Between two idlers, a robot's track belt needs backing, or stair edges push it inward. Datum: the line through both idler axes; x from the rear one, the other at x = 371.
- Beam above: flat underside 42 mm below the line, 20 mm wide, with M5 threads at x = 79 and 294.
- Belt: drive lugs 9 mm high and 43 mm wide; their tips run 61 mm below the line, at up to 1.1 m/s.
- Idlers: pairs of discs, 140 mm in diameter. The free gap between their rims is 46 mm; on the axles, bosses of 22 mm diameter narrow it to 24 mm.
- Load: up to 480 N on one stair edge, anywhere along the run.
- Grit, water, no lubrication.
- It wears, and is replaced from below with the belt off.
- 240 a year.

Rubber lugs rub here without grease, in water and grit, so the rail is acetal: it slides dry and hardly swells. It is milled from plate, and its screw holes are counterbored on edge.

It runs from x = 39 to 329, well in between the idler discs, so little of the belt is left unbacked. It is 16 mm wide and 18.8 mm high, which leaves 0.2 mm to the lugs: the belt runs free on flat ground and touches only when pushed in. If one lug tip, 7 mm long, takes the whole edge load, the pressure is 480 / (7 × 16) = 4.3 MPa. Over a screw's counterbore, 9 mm across, only 56 mm² of that tip bears, and the pressure is 480 / 56 = 8.6 MPa, still far below the 60 MPa or so at which acetal yields.

Both ends slope up by 7 mm over 20 mm, so that lugs enter without catching. The screw heads lie 3.8 mm below the sliding face, and that much may wear away.

The model, in FreeCAD:

```python
"""Slide rail."""

import FreeCAD as App
import Part
from FreeCAD import Vector

CLEAR = {3: 3.4, 4: 4.5, 5: 5.5, 6: 6.6, 8: 9, 10: 11}
COUNTERBORE = {3: 6.5, 4: 8, 5: 9, 6: 11}
IDLER_D = 140
LUG = (13, 7, 9)
BEAM_LOW = -42
RAIL_SPAN = (39, 329)
RAIL_SCREWS = (79, 294)
RAIL_W = 16
RUN_GAP = 0.2


def corners(shape, y):
    """The edges across the rail's width at height y."""
    return [e for e in shape.Edges if abs(e.CenterOfMass.z) < 0.01 and abs(e.CenterOfMass.y - y) < 0.01]


def counterbored(point, way, m, head, depth):
    """The cutter for a counterbored screw hole that runs from point along way."""
    bore = Part.makeCylinder(COUNTERBORE[m] / 2, head, point, way)
    return bore.fuse(Part.makeCylinder(CLEAR[m] / 2, depth, point, way))


RAIL_LOW = LUG[2] + RUN_GAP - IDLER_D / 2

x0, x1 = RAIL_SPAN
points = [(x0, BEAM_LOW), (x0, RAIL_LOW + 7), (x0 + 20, RAIL_LOW), (x1 - 20, RAIL_LOW), (x1, RAIL_LOW + 7), (x1, BEAM_LOW)]
profile = Part.makePolygon([Vector(x, y, -RAIL_W / 2) for x, y in points + points[:1]])
rail = Part.Face(profile).extrude(Vector(0, 0, RAIL_W))
rail = rail.makeFillet(3, corners(rail, RAIL_LOW + 7))
rail = rail.makeFillet(20, corners(rail, RAIL_LOW))

for x in RAIL_SCREWS:
    rail = rail.cut(counterbored(Vector(x, RAIL_LOW, 0), Vector(0, 1, 0), 5, BEAM_LOW - RAIL_LOW - 10, BEAM_LOW - RAIL_LOW))

result = rail
Part.show(result)
```
